Behind the chamber of a CO2 incubator, a foam box 150 mm wide, 108 mm high and 54 mm deep covers the gas sensor and keeps it near 45 °C; something must hold the box's open side against the steel bulkhead and let it come off for service. Taking the bulkhead's rear face and the box's centre as datums, there are two 3.2 mm pilot holes for 4.2 mm tapping screws, 87 mm to either side at mid-height, and the cabinet's rear panel is 60 mm away. The load is only the weight of the foam, since the sensor has screws of its own, the bay is dry, and 3,000 are needed a year.

Foam can't be screwed down directly without crushing, so a steel band goes over the box and takes the screws beside it. It is cut and folded from 2 mm galvanised sheet, which needs no paint in a dry bay.

The band is a hat shape. Its legs stand 150 mm apart inside and its bridge lies 54 mm above the bulkhead, both the size of the box, so the feet and the box's rim reach the bulkhead together and the strap leaves no gap under the rim. A width of 30 mm spreads the hold over the foam. The box is glued into the band, and both come off as one piece with two screws.

The feet reach 94 mm from the centre, with 4.5 mm holes at 87 mm. That puts the screws 10 mm outside the legs, where a screwdriver passes beside the box.

Overall the strap stands 56 mm high and leaves 4 mm to the rear panel.

CAD program (build123d, mm):

```python
"""Sensor strap."""

from build123d import *

T = 1
BASE_T = 2
CLEAR = 4.5
BAY = {"motor": (0, 755, 42, 42, 36), "sensor": (30, 847, 100, 50, 42), "strap": (30, 831, 160, 30, 56), "valve": (-150, 681, 24, 30, 35), "cooler": (0, 225, 44, 44, 24),
       "probe": (-70, 680, 14, 14, 14), "limit": (70, 680, 14, 14, 14), "lamp": (-60, 220, 14, 14, 14), "supply": (270, 550, 99, 82, 30), "terminals": (285, 725, 74, 22, 16),
       "floor": (150, 650, 36, 45, 23), "wall": (230, 650, 36, 45, 23), "door": (310, 650, 36, 45, 23), "safety": (150, 560, 30, 32, 30), "alarm": (70, 560, 30, 32, 30)}
EAR = 7
SENSOR_BOX = (150, 108, 54)
CUT = Mode.SUBTRACT


def front(y):
    return Plane.XZ.offset(-y)


def level(z):
    return Plane.XY.offset(z)


def mirrored(half):
    return half + [(-x, z) for x, z in half[::-1]]


def rods(plane, d, depth, at=((0, 0),), taper=0, mode=Mode.ADD):
    """Circles, extruded from the plane."""
    with BuildSketch(plane) as sketch, Locations(*at):
        Circle(d / 2)
    extrude(sketch.sketch, depth, taper=taper, mode=mode)


def holes(plane, d, at=((0, 0),), reach=4):
    rods(plane.offset(-reach), d, 2 * reach, at, mode=CUT)


def bent(plane, line, width, t=T, r=None):
    """Sheet folded along its middle line, with an inside radius of one thickness unless r is given."""
    line = [Vector(p) for p in line]
    normals = [Vector(0, 0, 1).cross(b - a).normalized() for a, b in zip(line, line[1:])]
    corners = list(zip(line, normals[:1] + normals, normals + normals[-1:]))
    left, right = ([p + (a + b) * way * t / 2 / (1 + a.dot(b)) for p, a, b in corners] for way in (1, -1))
    with BuildSketch(plane) as section:
        Polygon(*left, *right[::-1], align=None)
        for (_, a, b), *pair in list(zip(corners, left, right))[1:-1]:
            for corner, radius in zip(pair if a.cross(b).Z > 0 else pair[::-1], (r or t, (r or t) + t)):
                fillet(section.vertices().sort_by_distance(corner)[0], radius)
    extrude(section.sketch, width, dir=plane.z_dir)


w, h, d = BAY["strap"][2:]
x, y = (SENSOR_BOX[0] + BASE_T) / 2, BASE_T / 2
with BuildPart() as strap:
    bent(level(-h / 2), mirrored([(w / 2 + 2 * EAR, y), (x, y), (x, d - y)]), h, BASE_T)
    holes(front(0), CLEAR, [(s * (w / 2 + EAR), 0) for s in (-1, 1)])

result = strap.part
```
